- Connects a servo, or a gearbox with the same face, to the bearing flange of a rotary table.
- Heights run from the motor face; the shaft axis is the origin.
- Motor side: 50 mm pilot, up to 3 mm high, four M4 screws on a 70 mm circle at 45°.
- Bearing flange at 16 mm: its spigot is 41.96 mm across and reaches 2 mm down. It has M4 threads at (±25, ±17).
- A clamp ring turns inside, from 4.5 to 15.5 mm. With its screw it sweeps 40 mm across.
- The clamp screw lies 13.5 mm off the axis at height 10 and takes a 4 mm hex key from the -y side. That way must be closed in use.
- Carries the drive's weight and up to 7.6 N m. Oil mist outside.
- At most 70 mm wide; 500 a year.

This is a plate 60 mm square and 16 mm thick, as the two faces require. I mill it from 6061-T6 and anodise it; another motor pattern then only needs another plate.

The 50 mm pilot is 4.5 mm deep, so a 3 mm spigot never bottoms. Above it a 42 mm bore does two jobs: it gives the clamp 1 mm of room all round, and it takes the bearing flange's spigot with 0.04 mm of play.

The motor's M4 threads are 10 mm deep. The plate's own screws are sunk 7 mm from the motor side, so their heads lie 3 mm below the face and the motor covers them.

The key reaches the clamp screw through a side hole, 13.5 mm off the axis and 10 mm up. It is tapped M8 for a plug. Its 6.75 mm core passes a 4 mm hex key, which is 4.6 mm over its corners.

The model, in FreeCAD:

```python
"""Adapter."""

import math
import FreeCAD as App
import Part
from FreeCAD import Vector

BREAK = 0.3  # broken edges and the mouths of holes
POINT = 140  # drills' point angle
PITCH = {2.5: 0.45, 3: 0.5, 4: 0.7, 5: 0.8, 8: 1.25}
CLEAR = {3: 3.4, 4: 4.5, 5: 5.5}
COUNTERBORE = {3: 6, 4: 7.5, 5: 9}
BLOCK = 60
BLOCK_R = 4
MOTOR_PILOT = 50
MOTOR_PILOT_DEEP = 4.5
MOTOR_PCD = 70
MOTOR_TAP = 10
CLAMP_ROOM = 42
CLAMP_D = 36
CLAMP_FOOT = 4.5
CLAMP_TOP = 15.5
CLAMP_X = -13.5
CLAMP_Z = (CLAMP_FOOT + CLAMP_TOP) / 2
ACCESS_PLUG = 8
ACCESS_TAP = 8.5
JOINT_SPOTS = [(sx * 25, sy * 17) for sx, sy in ((1, 1), (-1, 1), (-1, -1), (1, -1))]  # M4 that hold the adapter to the bearing flange
ADAPTER_T, ADAPTER_SINK = 16, 7


def on_circle(diameter, count, first=0.0):
    turns = [math.radians(first + 360 * k / count) for k in range(count)]
    return [(diameter / 2 * math.cos(t), diameter / 2 * math.sin(t)) for t in turns]


MOTOR_SPOTS = on_circle(MOTOR_PCD, 4, 45)


def hole(*steps, blind=False, lead=BREAK, up=False):
    """A stepped hole, steps (diameter, depth) from a face at z = 0; it runs down, or up from an underside."""
    way = Vector(0, 0, 1 if up else -1)
    pieces, above = [], lead
    if lead:
        mouth = steps[0][0] / 2
        pieces.append(Part.makeCone(mouth + lead, mouth, lead, Vector(0, 0, 0), way))
    for d, depth in steps:
        pieces.append(Part.makeCylinder(d / 2, depth - above, way * above, way))
        above = depth
    if blind:
        point = d / 2 / math.tan(math.radians(POINT / 2))
        pieces.append(Part.makeCone(d / 2, 0, point, way * above, way))
    return pieces[0].multiFuse(pieces[1:]).removeSplitter()


def core(size):
    return round((size - PITCH[size]) * 20) / 20


def drill_depth(size, deep):
    return deep + 2 * PITCH[size]


def tapped(size, deep, up=False):
    return hole((size, deep), (core(size), drill_depth(size, deep)), blind=True, lead=0.2, up=up)


def at(z, spots):
    return [Vector(x, y, z) for x, y in spots]


def edges_at(part, z):
    return [e for e in part.Edges if abs(e.CenterOfMass.z - z) < 0.01]


def block(thickness):
    box = Part.makeBox(BLOCK, BLOCK, thickness, Vector(-BLOCK / 2, -BLOCK / 2, 0))
    return box.makeFillet(BLOCK_R, edges_at(box, thickness / 2))


def access_hole():
    return hole((ACCESS_PLUG, ACCESS_TAP), (core(ACCESS_PLUG), BLOCK / 2 - CLAMP_D / 4), lead=0.2)


def motor_face(sink, through):
    """The cuts for the motor's pilot, the clamp's room, the screws and the plugged way for the key."""
    cuts = [hole((MOTOR_PILOT, MOTOR_PILOT_DEEP), (CLAMP_ROOM, ADAPTER_T), lead=BREAK, up=True)]
    screw = tapped(4, MOTOR_TAP, up=True)
    cuts += [screw.translated(p) for p in at(0, MOTOR_SPOTS)]
    joint = hole((COUNTERBORE[4], sink), (CLEAR[4], through), lead=0, up=True)
    cuts += [joint.translated(p) for p in at(0, JOINT_SPOTS)]
    place = App.Placement(Vector(CLAMP_X, -BLOCK / 2, CLAMP_Z), App.Rotation(Vector(1, 0, 0), 90))
    cuts.append(access_hole().transformed(place.toMatrix()))
    return cuts


adapter = block(ADAPTER_T)
adapter = adapter.makeChamfer(BREAK, edges_at(adapter, 0) + edges_at(adapter, ADAPTER_T))
adapter = adapter.cut(motor_face(ADAPTER_SINK, ADAPTER_T)).removeSplitter()
rim = [
    e for e in edges_at(adapter, ADAPTER_T)
    if isinstance(e.Curve, Part.Circle) and abs(e.Curve.Radius - CLAMP_ROOM / 2) < 0.01
]
adapter = adapter.makeChamfer(BREAK, rim)

result = adapter
Part.show(result)
```
